Two of these stop a slide at the end of its travel if the controls fail. Each is held on a flat plate by an M3 screw in a thread 8 mm deep.

The moving part arrives square, with a flat face that reaches at least 6 mm from the screw's axis in every direction. In normal use it turns back 17 mm from the plate. Metal meets metal when it is 5.5 mm away, and the fastener must not be struck before that. Around the axis there is 8.6 mm of free plate.

In a stall each one takes 1,665 N. As a pair they should also catch 150 kg coasting at 200 mm/s, which is 3 J plus what the motor's rotor adds. Expect grease, dry dust and 5 to 40 °C. Yearly need: 2,400.

Grease points to nitrile rubber, and 1,665 N on so small a foot calls for a hard one, 90 Shore A. Compression moulding suits a plain cone at 2,400 a year, with a cheap mould.

It is 10 mm tall, so the slide keeps 7 mm of free overrun and the rubber can give 4.5 mm before metal meets. The base is 15 mm across for a firm stand, and the tip 11 mm, inside the face that hits it. I estimate about 4.1 mm of squeeze in a stall; this is to be tested.

The 4.5 mm hole takes a 3 mm long sleeve, so the screw tightens on metal. The rubber floor is 3.3 mm thick, and the head nips it by 0.3 mm. A 6 mm recess sinks a button head, whose top ends 4.65 mm from the plate, 0.85 mm short of being struck.

The part in CadQuery (millimetres):

```python
"""End bumper."""

import cadquery as cq

END_BUMPER = (15, 11, 10)
BUMPER_RECESS_D = 6
BUMPER_NIP = 0.3
SLEEVE_D = 4.5
END_SLEEVE_L = 3


def bumper(base_d, tip_d, length, sleeve_l):
    """A rubber cone; the screw's head lies sunk below its tip, and nips its floor."""
    hole, recess, floor = SLEEVE_D / 2, BUMPER_RECESS_D / 2, sleeve_l + BUMPER_NIP
    return (
        cq.Workplane("XZ")
        .polyline([(hole, 0), (base_d / 2, 0), (tip_d / 2, length), (recess + 0.15, length), (recess, floor), (hole, floor)])
        .close()
        .revolve(360, (0, 0, 0), (0, 1, 0))
        .faces(">Z").edges(cq.selectors.RadiusNthSelector(-1)).fillet(0.8)
        .faces(">Z").edges(cq.selectors.RadiusNthSelector(0)).fillet(0.5)
    )


result = bumper(*END_BUMPER, END_SLEEVE_L)
```
